Three phase windings must be joined at one point on top of their end turns. Each has a round tail, 3.2 mm across, that stands 2.2 mm above the end turns' crown. Measured from the shaft's axis and a common centre line, they are at radius 48.8 mm and −11°, 45.4 mm and +11°, and 42 mm and 0°.

An insulating pad 0.5 mm thick lies on the crown, under your part. Two lacing cords, 1.6 mm wide, will pass over it at ±7.5°. The earthed housing wall begins at radius 54 mm; keep 3 mm away from it.

Each tail carries 62 A. The joint is soldered with a 300 °C solder and then varnished; the winding may reach 165 °C. 30,000 a year.

A flat piece of a ring follows the end turns and reaches all three tails. It is blanked from 1.2 mm ETP copper strip and deburred. With the pad it takes 1.7 mm of the tails' 2.2, which leaves 0.5 mm standing proud for the solder.

The ring is 9.6 mm wide about radius 45.4 mm, so its outer edge, at 50.2, stays 3.8 mm from the wall. It spans 34°, which leaves metal beyond the outer tails.

The middle radius gets a 3.3 mm hole. The centres of the other two tails lie only 1.4 mm from an edge, too close for a closed hole, so they get open notches of the same width.

Current between the outer tails passes the inner notch through 6.55 × 1.2 = 7.9 mm², at about 8 A/mm² for 62 A. That is less than a short, broad copper piece minds.

CAD program (FreeCAD, mm):

```python
"""Star bar. Joins the inner ends of the three phases; it is soldered to them, laced down on its pad and varnished with the winding."""

import math
import FreeCAD as App
import Part
from FreeCAD import Vector

END_TURN_TIERS = (48.8, 45.4, 42)  # mean radius of U, V and W
END_TURN_T = 3.3
STAR_TAILS = (-11, 11, 0)
STUB_D = 3.2
STAR_BAR = (9.6, 34, 1.2)


def polar(radius, angle):
    return Vector(radius * math.cos(math.radians(angle)), radius * math.sin(math.radians(angle)), 0)


def upright_edges(shape):
    """The edges that run through the thickness of a plate."""
    return [e for e in shape.Edges if e.BoundBox.ZLength > shape.BoundBox.ZLength / 2]


def star_plate(width, arc, thickness):
    """A piece of a ring about the shaft's axis, astride x, with a hole for the tail of V and a notch for each of the others."""
    middle, hole = END_TURN_TIERS[1], STUB_D + 0.1
    inner, outer = middle - width / 2, middle + width / 2
    up = Vector(0, 0, thickness)

    outline = Part.Wire([
        Part.Arc(polar(outer, -arc / 2), polar(outer, 0), polar(outer, arc / 2)).toShape(),
        Part.makeLine(polar(outer, arc / 2), polar(inner, arc / 2)),
        Part.Arc(polar(inner, arc / 2), polar(inner, 0), polar(inner, -arc / 2)).toShape(),
        Part.makeLine(polar(inner, -arc / 2), polar(outer, -arc / 2)),
    ])
    plate = Part.Face(outline).extrude(up)
    plate = plate.makeFillet(1.5, upright_edges(plate))

    tails = [polar(radius, angle) for radius, angle in zip(END_TURN_TIERS, STAR_TAILS)]
    for radius, angle, tail in zip(END_TURN_TIERS, STAR_TAILS, tails):
        if radius == middle:
            cutter = Part.makeCylinder(hole / 2, thickness, tail)
        else:
            # a round-bottomed notch, open to the nearer rim
            side = 1 if radius > middle else -1
            start, end = Vector(radius, -hole / 2, 0), Vector(radius, hole / 2, 0)
            mouth = Vector(side * END_TURN_T, 0, 0)
            notch = Part.Wire([
                Part.Arc(start, Vector(radius - side * hole / 2, 0, 0), end).toShape(),
                Part.makeLine(end, end + mouth),
                Part.makeLine(end + mouth, start + mouth),
                Part.makeLine(start + mouth, start),
            ])
            cutter = Part.Face(notch).extrude(up).rotated(Vector(0, 0, 0), Vector(0, 0, 1), angle)
        plate = plate.cut(cutter)

    # the corners where the notches open into the rims
    corners = []
    for edge in upright_edges(plate):
        point = Vector(edge.CenterOfMass.x, edge.CenterOfMass.y, 0)
        on_rim = min(abs(point.Length - inner), abs(point.Length - outer)) < 0.001
        if on_rim and min(point.distanceToPoint(tail) for tail in tails) < END_TURN_T:
            corners.append(edge)
    return plate.makeFillet(0.6, corners)


result = star_plate(*STAR_BAR)
Part.show(result)
```
